A lidar stands on the roof of an outdoor vehicle. It needs a cap that keeps rain, bird droppings and low twigs off its window.

- The lidar is a cylinder, 103 mm across and 48 high. Its flat top has one central M6 thread, 10 deep, and may carry 2 kg.
- It looks all round from the middle of its height, up to 15° above level. The cap must not enter that view.
- The cap should stand out at least 30 mm beyond the window all round.
- Room above the lidar: 70 mm.
- No metal edge near the beams; no rust stains on the light grey roof.
- It comes off with one screw for cleaning, reached from above.

100 a year, so no tooling to speak of.

A round part at 100 a year, without tooling, is a lathe job. I turn it from acetal rod, which cuts cleanly, does not rust and takes up little water. Its surface will chalk in the sun, but one screw changes it.

The brim is 182 mm across, 39.5 mm beyond the window. Its underside starts 12 mm outside the lidar's edge and climbs 14 mm to the rim. Seen from the lidar's middle, the lowest point of that slope is about 21° up, so the 15° view stays free. But water that creeps round the rim runs down this slope toward the lidar, and on a plain slope nothing would stop it on the flat ring, 12 mm wide, between slope and window. So the slope has a drip groove 8 mm wide, 4 mm in from the rim; a hanging drop is about 5 mm across and could bridge a narrower one. The groove's roof is level, 3 mm above its outer edge and 7 mm above its inner edge, which lies lower on the slope. The water drips off at the groove's outer edge, 35.5 mm outside the window.

The top falls away in two steps to shed rain, and the cap is 52 mm high. A 13 mm well, 44 deep, takes the M6 screw's head and washer and leaves 8 mm to clamp. In a well open to the sky, rain would stand, seep past the screw onto the lidar and rust a zinc-plated screw. So I close it with a push-in plastic plug for a 13 mm hole, ribbed to grip the plain bore, and screw and washer are stainless steel. The plug's flange, about 2 mm thick, lies on the top, 54 mm above the lidar at most; it is prised up to reach the screw.

It is solid and weighs about 1.4 kg. It is turned over in the lathe anyway, so hollowing it from below would save weight for some more lathe time, but the lidar carries 2 kg.

The part in build123d (millimetres):

```python
"""Lidar cap."""

from build123d import *

CLEAR = {3: 3.4, 4: 4.5, 5: 5.5, 6: 6.6, 8: 9, 10: 11, 12: 13}  # clearance holes, ISO 273
LIDAR_D = 103
LIDAR_Z = 1680
LIDAR_H = 48
CAP_D = 182
TOP_Z = 1780
CAP_WELL = (13, 44)  # diameter, depth; closed with a push-in plug over a stainless screw and washer
DRIP = (4, 8, 15)  # drip groove under the brim: distance from the rim, width, height of its level roof


def outline(points, radius=0, grow=0):
    """A polygon with rounded corners, grown all round."""
    turn = sum(a[0] * b[1] - a[1] * b[0] for a, b in zip(points, [*points[1:], points[0]]))
    with BuildSketch() as shape:
        Polygon(*(points if turn > 0 else points[::-1]), align=None)
        if radius:
            fillet(shape.vertices(), radius)
        if grow:
            offset(amount=grow)
    return shape.sketch


def boss(plane, places, diameter, height, mode=Mode.ADD):
    """Round bosses on a plane of the open part."""
    with BuildSketch(plane) as shape:
        with Locations(*places):
            Circle(diameter / 2)
    extrude(shape.sketch, amount=height, mode=mode)


def bore(plane, places, diameter, depth):
    boss(plane, places, diameter, depth, Mode.SUBTRACT)


def turned(profile):
    """A solid about z from (radius, height) points."""
    with BuildPart() as solid:
        with BuildSketch(Plane.XZ):
            add(outline(profile))
        revolve(axis=Axis.Z)
    return solid.part


top = TOP_Z - LIDAR_Z - LIDAR_H
drip = CAP_D / 2 - DRIP[0]  # radius at which the water drips off
with BuildPart() as cap:
    add(turned([(CLEAR[6] / 2, 0), (LIDAR_D / 2 + 12, 0), (CAP_D / 2, 14), (CAP_D / 2, 24), (CAP_D / 2 - 22, 43), (CAP_D / 2 - 42, top), (CLEAR[6] / 2, top)]))
    bore(Plane.XY.offset(top), [(0, 0)], CAP_WELL[0], -CAP_WELL[1])
    add(turned([(drip - DRIP[1], 0), (drip, 0), (drip, DRIP[2]), (drip - DRIP[1], DRIP[2])]), mode=Mode.SUBTRACT)

result = cap.part
```
